A cam turning at 60 rpm, its top moving forward, swings a lever that pulls caps off tubes. The lever's pivot lies 23 mm behind and 45 below the shaft axis. Its follower, 13 mm across, sits 45 mm from the pivot, straight above it at zero. Wanted swing in degrees, forward positive: 0 at 0 of turn, -0.9 at 38, -16 from 126 to 148, +4.5 from 266 to 292, +0.3 at 340. A spring keeps the follower on the cam, which pushes back with up to 180 N. The shaft is 8 mm, with a flat 3.4 from its axis that faces up at 0. Along it, a neighbouring cam and an 11 mm collar stand 13 mm apart, the cam on the left and the collar on the right as one looks forward, and the follower covers the 7.2 mm next to that cam. The housing is greased; 300 a year.

The swing fixes the outline. At the two dwells the follower's centre stands 19.5 and 35.4 mm from the shaft. Less its 6.5 mm radius, the track runs from 13.0 to 28.9 mm. Between the given points the outline is built from tangent arcs, so the follower meets no corner.

The track is 5 mm wide and lies at the end where the follower runs. A 16 mm hub fills the other 8 mm, so that the cam fits between its neighbour and the collar without spacers. The smallest track radius stays 5 mm above the hub.

An M4 set screw in the hub bears on the shaft's flat, which sets the timing without adjustment.

It is milled from C45, because only the track needs to be hard: line contact under 180 N, once a second. The track is induction hardened, and the bore is ground afterwards to 8.02 mm.

CAD program (OpenSCAD, mm):

```openscad
// Decap cam, at 0 of turn. The origin is on the shaft's axis, in the face beside the neighbouring cam; x runs forward, y up and z toward the collar.

$fn = 96;

eps = 0.01;
LEAD = 0.3;  // lead-in on shafts and bores
LEVER_X = -109;
LEVER_Z = 70;
CAM_X = -86;
CAM_Z = 115;
SHAFT_D = 8;
CAM_T = 5;
CAM_HUB_D = 16;
CAM_HUB_L = 8;
FOLLOWER_D = 13;
CAM_L = CAM_T + CAM_HUB_L;
DECAP_TRACK = [[0, 0, -0.025], [38, -0.9, -0.015], [126, -16, 0], [148, -16, 0], [266, 4.5, 0], [292, 4.5, 0], [340, 0.3, 0]];
HUB_FILLET = 0.76;
ARC_STEPS = 32;

function unit(v) = v / norm(v);
function turned(v, a) = [v.x * cos(a) - v.y * sin(a), v.x * sin(a) + v.y * cos(a)];

// The point at fraction f of the arc that leaves a along the unit vector u and ends at b.
function arc_point(a, u, b, f) =
    let (chord = b - a,
         half = atan2(u.x * chord.y - u.y * chord.x, u * chord))
    a + turned(u, f * half) * norm(chord) * sin(f * half) / sin(half);

// A closed outline through [point, way]: two tangent arcs from each knot to the next.
function arcs_through(knots) = [
    for (i = [0 : len(knots) - 1])
        let (a = knots[i][0], u = knots[i][1],
             next = knots[(i + 1) % len(knots)],
             b = next[0], v = next[1],
             along = (b - a) * (u + v),
             bend = 2 - 2 * (u * v),
             tangent = (sqrt(along * along + bend * ((b - a) * (b - a))) - along) / bend,
             middle = (a + b + (u - v) * tangent) / 2)
        each concat(
            [for (k = [0 : ARC_STEPS - 1]) arc_point(a, u, middle, k / ARC_STEPS)],
            [for (k = [ARC_STEPS : -1 : 1]) arc_point(b, -v, middle, k / ARC_STEPS)]
        )
];

// The outline that swings a roller about its pivot as the rows say.
function track(pivot, roller, rows, roller_d = FOLLOWER_D) = arcs_through([
    for (row = rows)
        let (turn = row[0], swing = row[1], rate = row[2],
             arm = turned(roller, -swing),
             centre = pivot + arm - [CAM_X, CAM_Z],
             normal = unit(centre - arm * rate))
        [turned(centre - normal * roller_d / 2, turn), turned(normal, turn + 90)]
]);

// The hub, with a fillet where it meets the cam's face.
module hub() {
    rotate_extrude() {
        square([CAM_HUB_D / 2, CAM_L]);
        difference() {
            square([CAM_HUB_D / 2 + HUB_FILLET, CAM_T + HUB_FILLET]);
            translate([CAM_HUB_D / 2 + HUB_FILLET, CAM_T + HUB_FILLET])
                circle(HUB_FILLET);
        }
    }
}

module bore(d) {
    translate([0, 0, -eps])
        cylinder(d = d, h = CAM_L + 2 * eps);
    translate([0, 0, CAM_L - LEAD])
        cylinder(r1 = d / 2, r2 = d / 2 + LEAD + eps, h = LEAD + eps);
}

difference() {
    union() {
        linear_extrude(CAM_T)
            polygon(track([LEVER_X, LEVER_Z], [0, CAM_Z - LEVER_Z], DECAP_TRACK));
        hub();
    }
    bore(SHAFT_D + 0.02);
    translate([0, 0, CAM_T + CAM_HUB_L / 2])
        rotate([-90, 0, 0])
            cylinder(d = 4, h = CAM_HUB_D);
}
```
